Each of a small submarine's four floats holds an air bag between two covers, and this is the left one. It shields the bag, which presses outward with up to 0.07 bar, in sea water and sun. Measure x from the craft's middle toward the float's nose, and y up from the centre of the guard's lower tube. The 55 mm guard tube runs at y = 0 and 630; the lower run ends near x = 1,424 and climbs at 28° to a nose at x = 2,155. Clamp points with 8 mm sleeves lie at (75, 72), (75, 558), (480, 43), (480, 587), (1,000, 43), (1,000, 587), (1,700, 195) and (1,700, 587). The bag's hose at (580, 520) and relief valve at (900, 320) need openings, and water must drain. Hoops at x = 255 and 1,150 pass 105 mm above the seating plane at mid-height. We need 24 a year.

The cover is large, curved and lightly loaded, and 24 a year justify a simple plug but no costly mould. I vacuum-form it from 5 mm ASA, which stands up to sun and thins to about 4.6 mm.

The back is an arc of 410 mm radius, so wherever its edges are held, the bag's pressure becomes tension in the skin: 0.007 × 410 / 4.6 = 0.6 MPa. Its crown rises 100 mm, which lets the cover slide under the hoops with 5 mm to spare. Toward the nose the bulge tapers to follow the climbing guard.

A flat flange takes 53 clamp holes of 8.2 mm, for the eight clamps given and 45 more. It stops 2 mm short of the guard tube. Its edge is rounded down to the seating plane, which thins it from 4.6 mm to nothing over the last 12 mm and does not stiffen it. A 7 mm blend joins bulge and flange. The hose has a 25 mm hole, and three more surround the relief valve. Two 14 mm holes at y = 130 let most of the water out; the rest seeps past the flange, which has no seal.

The eight clamps given are too few alone. The bag lifts each long edge with 0.007 × 263 (half the bulge's width) = 1.8 N/mm, and they stand up to 700 mm apart, so the flange would bend and gape between them. The 45 more leave at most 100 mm from clamp to clamp all round, and stand at least 45 mm to each side of the hoops, where a key reaches them. I ask the designers of the other cover and of all that lies between for the same 45 holes, at the points in the model below, and for a sleeve, screw and nut for each. Amidships the bulge starts at x = 53, and the other cover's must too: from x = 48 the flange would have under 4 mm of flat beside the blend, too little to seat the screws' heads. Along the slant and round the nose the added clamps stand 41 mm inside the guard's centre line, not 43 mm, which keeps their heads off the blend. Between clamps the lowest 20 mm of the bulge then bear the skin's pull on edge: 0.007 × 410 × 100² / 12 / (4.6 × 20² / 6) = 7.8 MPa. At each clamp on the long edges the flange bears 1.8 × 100 = 180 N, 9 mm from the bulge's foot; 20 mm of its length take that with 180 × 9 / (20 × 4.6² / 6) = 23 MPa, about half of ASA's yield strength.

The part in build123d (millimetres):

```python
"""Left shell. It seats on z = 0 and bulges toward -z; it is drawn as the right shell, which bulges toward +z, and then mirrored."""

import math
from functools import cache
from build123d import *

def sin(a):
    return math.sin(math.radians(a))


def cos(a):
    return math.cos(math.radians(a))


def tan(a):
    return math.tan(math.radians(a))


def polar(r, a):
    return r * cos(a), r * sin(a)


def circle_of(r, count, start=0.0):
    return [polar(r, start + 360 * k / count) for k in range(count)]


def grid(xs, ys):
    return [(x, y) for x in xs for y in ys]


LENGTH = 4310
GUARD_D = 55
GUARD_BEND = 160
GUARD_H = 630
GUARD_RISE = 28
GUARD_KNEE = round(LENGTH / 2 - GUARD_D / 2 - GUARD_BEND + GUARD_BEND / tan(GUARD_RISE / 2) - GUARD_H / tan(GUARD_RISE))
GUARD_TIP = GUARD_KNEE + GUARD_H / tan(GUARD_RISE)  # where the slant and the upper run would meet
HOOP_X = (255, 1150)
RIM_END = 25
RIM_CORNER = 110
SHELL_WALL, SHELL_R, SHELL_SINK, SHELL_END, SHELL_ROUND = 4.6, 410, 310, 53, 105
SHELL_KNEE, SHELL_NOSE = (1340, 315, -280, 385), (1972, 464, -68, 126)  # two balls (x, y, z, r) that the tapered end touches
SHELL_GAP = GUARD_D / 2 + 2
SHELL_ROLL = 17
SHELL_BLEND = 7
BOLT_IN, NOSE_BOLT_X, LIMITER_D = 43, 1700, 8
SHELL_BOLTS = grid((480, 1000), (BOLT_IN, GUARD_H - BOLT_IN)) + [(NOSE_BOLT_X, GUARD_H - BOLT_IN), (NOSE_BOLT_X, (NOSE_BOLT_X - GUARD_KNEE) * tan(GUARD_RISE) + BOLT_IN / cos(GUARD_RISE)), (75, 72), (75, GUARD_H - 72)]
# More clamps between those eight, so that none stand over 100 apart; they keep clear of the hoops
NOSE_BOLT_IN = 41  # along the slant and round the nose, where the blend lies nearer to the edge
NOSE_MID = GUARD_TIP - GUARD_BEND / tan(GUARD_RISE / 2), GUARD_H - GUARD_BEND  # the centre of the guard's bend
SHELL_BOLTS += grid((145, 210, 300, 390, 570, 660, 750, 840, 920, 1100, 1200, 1300, 1400), (BOLT_IN, GUARD_H - BOLT_IN))
SHELL_BOLTS += [(x, GUARD_H - BOLT_IN) for x in (1500, 1600, 1800, 1900)]
SHELL_BOLTS += [(x, (x - GUARD_KNEE) * tan(GUARD_RISE) + NOSE_BOLT_IN / cos(GUARD_RISE)) for x in (1460, 1540, 1620, 1785, 1870, 1955)]
SHELL_BOLTS += [(NOSE_MID[0] + x, NOSE_MID[1] + y) for x, y in circle_of(GUARD_BEND - NOSE_BOLT_IN, 8, -55)[:4]]
SHELL_BOLTS += [(RIM_END + BOLT_IN - GUARD_D / 2, y) for y in range(155, 476, 80)]  # amidships
BAG_PORT, SHELL_DRAINS = (580, 520), [(x, 130) for x in HOOP_X]  # the port lies high, so that the bag empties
BAG_RELIEF = (900, 320)
RELIEF_VENTS = [(BAG_RELIEF[0] + x, BAG_RELIEF[1] + y) for x, y in circle_of(24, 3)]


def outline(*corners, plane=Plane.XY):
    """A sketch through corners (x, y), or (x, y, radius) where it is rounded."""
    with BuildSketch(plane) as sketch:
        with BuildLine():
            Polyline(*[c[:2] for c in corners], close=True)
        make_face()
        for c in corners:
            if len(c) > 2:
                fillet(sketch.vertices().sort_by_distance((c[0], c[1], 0))[0], c[2])
    return sketch.sketch


def cutter(*corners):
    """The room that a drill leaves: (r, z) corners turned about z."""
    return Solid.revolve(Face(Wire.make_polygon([(r, 0, z) for r, z in corners])), 360, Axis.Z)


def sink(tool, points, plane):
    add([plane.location * Pos(*p) * tool for p in points], mode=Mode.SUBTRACT)


def holes(d, points, plane=Plane.XY, depth=None):
    """Holes from the plane into the piece: right through, or to a depth with the drill's point."""
    if depth is None:
        sink(cutter((0, 4000), (d / 2, 4000), (d / 2, -4000), (0, -4000)), points, plane)
    else:
        sink(cutter((0, 0), (d / 2, 0), (d / 2, -depth), (0, -depth - 0.3 * d)), points, plane)


def guard_line(inset, corner=RIM_CORNER):
    """The outline that lies inset inside a guard's centre line, closed amidships."""
    return outline((RIM_END + inset - GUARD_D / 2, inset, corner), (GUARD_KNEE - inset * tan(GUARD_RISE / 2), inset, GUARD_BEND - inset),
                   (GUARD_TIP - inset / tan(GUARD_RISE / 2), GUARD_H - inset, GUARD_BEND - inset), (RIM_END + inset - GUARD_D / 2, GUARD_H - inset, corner))


def pillow(inset):
    """The bulge of a float's shell, inset under its outer face: a round back with a rounded end, cut down to a tapered nose."""
    knee, nose = Vector(SHELL_KNEE[:3]), Vector(SHELL_NOSE[:3])
    span, big, small = (nose - knee).length, SHELL_KNEE[3] - inset, SHELL_NOSE[3] - inset
    taper = math.degrees(math.asin((big - small) / span))
    apex, tail = big / sin(taper), -1400
    with BuildPart() as cone:
        with BuildSketch(Plane(knee, x_dir=nose - knee, z_dir=(nose - knee).cross(Vector(0, 0, 1)))):
            with BuildLine():
                back = Polyline((span + small, 0), (tail, 0), (tail, (tail - apex) * tan(taper)))
                side = Spline(back @ 1, (span + small * sin(taper), -small * cos(taper)))
                RadiusArc(side @ 1, back @ 0, -small)
            make_face()
        revolve(axis=Axis(knee, nose - knee))
    with BuildPart() as back:
        middle = Plane((0, GUARD_H / 2, -SHELL_SINK), x_dir=(1, 0, 0), z_dir=(0, 1, 0))
        revolve(outline((SHELL_END + inset, 0), (2200, 0), (2200, SHELL_R - inset), (SHELL_END + inset, SHELL_R - inset, SHELL_ROUND - inset), plane=middle), Axis(middle.origin, (1, 0, 0)))
        add(cone.part, mode=Mode.INTERSECT)
        split(bisect_by=Plane.XY.offset(-2))
    return back.part


def shell_body(inset):
    """A shell as a solid, inset under its outer face: the bulge blends into a flange whose edge rolls down, to be trimmed at z = 0."""
    out, top, bulge = SHELL_ROLL - math.sqrt(SHELL_ROLL**2 - (SHELL_ROLL - SHELL_WALL) ** 2) - inset, SHELL_WALL - inset, pillow(inset)
    with BuildPart() as body:
        extrude(guard_line(SHELL_GAP - out, RIM_CORNER + out).moved(Pos(0, 0, -SHELL_ROLL)), SHELL_ROLL + top)
        fillet(body.faces().sort_by(Axis.Z)[-1].edges(), SHELL_ROLL - inset)
        add(bulge)
        fillet(body.faces().filter_by(Plane.XY).sort_by(Axis.Z)[-1].inner_wires()[0].edges(), SHELL_BLEND + inset)
    return body.part


@cache
def make_right_shell():
    outer, inner = shell_body(0), shell_body(SHELL_WALL)
    with BuildPart() as shell:
        add(outer)
        add(inner, mode=Mode.SUBTRACT)
        split(bisect_by=Plane.XY)
        holes(LIMITER_D + 0.2, SHELL_BOLTS)
        holes(25, [BAG_PORT, *RELIEF_VENTS])
        holes(14, SHELL_DRAINS)
    return shell.part


@cache
def make_left_shell():
    with BuildPart() as shell:
        add(make_right_shell())
        mirror(about=Plane.XY, mode=Mode.REPLACE)
    return shell.part


result = make_left_shell()
```
